Ninety-six pipette tips hang in this tray, eight rows of twelve at 9 mm pitch, until a robot presses its nozzles into six neighbours of one row at 25 N each. Below their sockets the tips are 5.4 mm across; the sockets are about 6.5 mm and must stay on top. The tray lies over an opening of 107 × 72 mm in a flat deck. Counted from that opening's centre, two 5 mm pins stand 59 mm to the left and right and rise 6 mm. Guide blocks begin 64.2 mm to the left and 43.2 mm to the front. The operator lifts the tray out by hand to refill it and washes it now and then. One goes with each of 150 machines a year.

The robot finds tips by position alone, so the holes must sit true to the two pins. One aluminium 6061-T6 plate, milled and anodised, holds both in the same piece and survives washing.

It measures 128 × 86 × 10 mm, which stays 0.2 mm clear of the guide blocks and rests on the deck all round. The tip holes are 5.6 mm: the tips drop in with 0.1 mm a side and hang by their sockets. The pin holes are 5.2 mm, so the tray drops on without sticking.

Six tips load it with 150 N. Taking only the 20.4 mm of metal left between six holes, as a beam over the 72 mm span, the stress is 2700 N mm / 340 mm³ = 8 MPa and the sag about 0.01 mm.

A notch 30 mm wide, 6 deep and 5 high in the front upper edge helps a finger find the tray's edge, by which it is lifted. It leaves 2.7 mm to the nearest holes.

The part in CadQuery (millimetres):

```python
"""Tip carrier."""

import cadquery as cq

SIDES = (-1, 1)
WELL_PITCH = 9  # ANSI/SLAS 4
COLUMNS = [(k - 5.5) * WELL_PITCH for k in range(12)]
ROWS = [(k - 3.5) * WELL_PITCH for k in range(8)]
PIN_D = 5
CARRIER = (128, 86, 10)
CARRIER_PINS = [(s * 59, 0) for s in SIDES]

# finger notch
notch = (
    cq.Workplane("XY", origin=(0, -CARRIER[1] / 2, CARRIER[2] - 5))
    .box(30, 12, 5, centered=(True, True, False))
    .edges("|Z")
    .fillet(3.5)
)

result = (
    cq.Workplane("XY")
    .box(*CARRIER, centered=(True, True, False))
    .edges("|Z")
    .fillet(3)
    .faces(">Z")
    .workplane(origin=(0, 0, CARRIER[2]))
    .pushPoints([(x, y) for x in COLUMNS for y in ROWS])
    .hole(5.6)
    .pushPoints(CARRIER_PINS)
    .hole(PIN_D + 0.2)
    .cut(notch)
)
```
